Fumes from ashing and binder burn-out have to leave a 1,700 °C furnace chamber through its roof, without touching the wiring space above the lining.

The roof is a hot-face fibre board with a 10 mm hole, and two softer backing boards on top, 80 mm together. The backing boards will be bored to suit your part, up to 20 mm. Take the top of the hot-face board as datum. The part stands there, upright, and should end level with the outside of the steel top cover, 203.5 mm higher. The cover has a 26 mm hole on the same axis; keep at least 4 mm of air round the part, as cooling air leaves there too.

It carries only its own weight. Its lower end is close to chamber temperature, its upper end in moving air. We need 300 a year, one for each furnace.

Steel would scale away at the lower end, so this is a plain tube of fired alumina. Its section is the same all along, which suits extrusion, and it is 203.5 mm long: from the hot-face board to the cover's outer face.

The bore is 10 mm, the same as the hole below, so there is no step for condensate to gather on.

The outside is 16 mm. The 3 mm wall then stands as a ring on the hot-face board, round its hole, and cannot drop through. In the cover's 26 mm hole it leaves 5 mm of air all round.

It has no flange or groove. The backing boards hold it upright over 80 mm, and a plain tube can grow upward freely as it heats.

CAD program (OpenSCAD, mm):

```openscad
// Flue tube, upright. z = 0 is its upper end, level with the cover's outer face;
// the brief's datum, the top of the hot-face board, lies at z = -203.5.

$fn = 96;

THIN = 1.5;
FOOT_H = 20;
BASE_H = 275;
SHELL_H = 655;
DECK_Z = FOOT_H + BASE_H;
TOP_Z = DECK_Z + SHELL_H;
MOUTH = 250;
HOT = 45;
BACKING = 40;
LINING = HOT + 2 * BACKING;
LINED_H = MOUTH + 2 * LINING;
BEARER_H = 30;
AXIS_H = BEARER_H + THIN + LINED_H / 2;
AXIS_Z = DECK_Z + AXIS_H;
ROOF_Z = AXIS_Z + LINED_H / 2;
FLUE_D = 16;
FLUE_BORE = 10;

tube_h = TOP_Z - ROOF_Z + 2 * BACKING;

module tube() {
    translate([0, 0, -tube_h])
        linear_extrude(height = tube_h)
            difference() {
                circle(d = FLUE_D);
                circle(d = FLUE_BORE);
            }
}

tube();
```
